Twelve reagent bottles, 90 mm across and 215 mm tall, and two canisters of 290 × 250 × 400 mm, their upright edges rounded to 30 mm, stand in a spill tray on a moored platform that rolls up to 10°. They need something that keeps each in its place and lets it be lifted straight out. From the tray's floor the rim is 126 mm up, and the floor is 1,018 × 778 mm with 11 mm radii along its edges. Spilt acid or alkali has to run down into the tray. The heaviest canister weighs 26 kg, and 60 racks are needed a year.

A perforated table in the tray holds everything at one level. I take 5 mm polypropylene, which stands acids and alkalis, cut the openings by laser and fold down two long sides hot, with 5 mm inside radii. The ends stay open, so spills run off the edges.

The table is 980 × 744 mm, clear of the rounded floor edges, and 90 mm high, 36 mm below the rim. The bottles have 94 mm holes in two rows of six, pitched 160 by 130 mm. The canisters have openings of 298 × 258 mm. That play lets them lift out freely.

At 10° a full canister leans on its opening with 26 × 9.81 × sin 10° = 44 N, and it would not tip by itself. The rack carries none of the weight.

The part in CadQuery (millimetres):

```python
"""Bottle rack. Stands in the tray below its rim; spills run off its edges into the tray."""

import cadquery as cq

BOTTLE_RACK, BOTTLE_RACK_T, BOTTLE_PLAY = (980, 744, 90), 5, 4
BOTTLE_D, BOTTLE_GRID, BOTTLE_Y, TANK, TANK_PITCH, TANK_Y = 90, (160, 130, 6, 2), 240, (290, 250, 400), 480, -210

length, width, height = BOTTLE_RACK

inside = (
    cq.Workplane("XY")
    .box(length, width - 2 * BOTTLE_RACK_T, height - BOTTLE_RACK_T, centered=(True, True, False))
    .edges("|X and >Z")
    .fillet(BOTTLE_RACK_T)
)
tanks = (
    cq.Sketch()
    .rarray(TANK_PITCH, 1, 2, 1)
    .rect(TANK[0] + 2 * BOTTLE_PLAY, TANK[1] + 2 * BOTTLE_PLAY)
    .reset()
    .vertices()
    .fillet(30)
)

rack = (
    cq.Workplane("XY")
    .box(length, width, height, centered=(True, True, False))
    .edges("|X and >Z")
    .fillet(2 * BOTTLE_RACK_T)
    .cut(inside)
)
rack = (
    rack.faces(">Z")
    .workplane(origin=(0, BOTTLE_Y, height))
    .rarray(*BOTTLE_GRID)
    .hole(BOTTLE_D + BOTTLE_PLAY, BOTTLE_RACK_T)
)
rack = (
    rack.faces(">Z")
    .workplane(origin=(0, TANK_Y, height))
    .placeSketch(tanks)
    .cutBlind(-BOTTLE_RACK_T)
)

result = rack
```
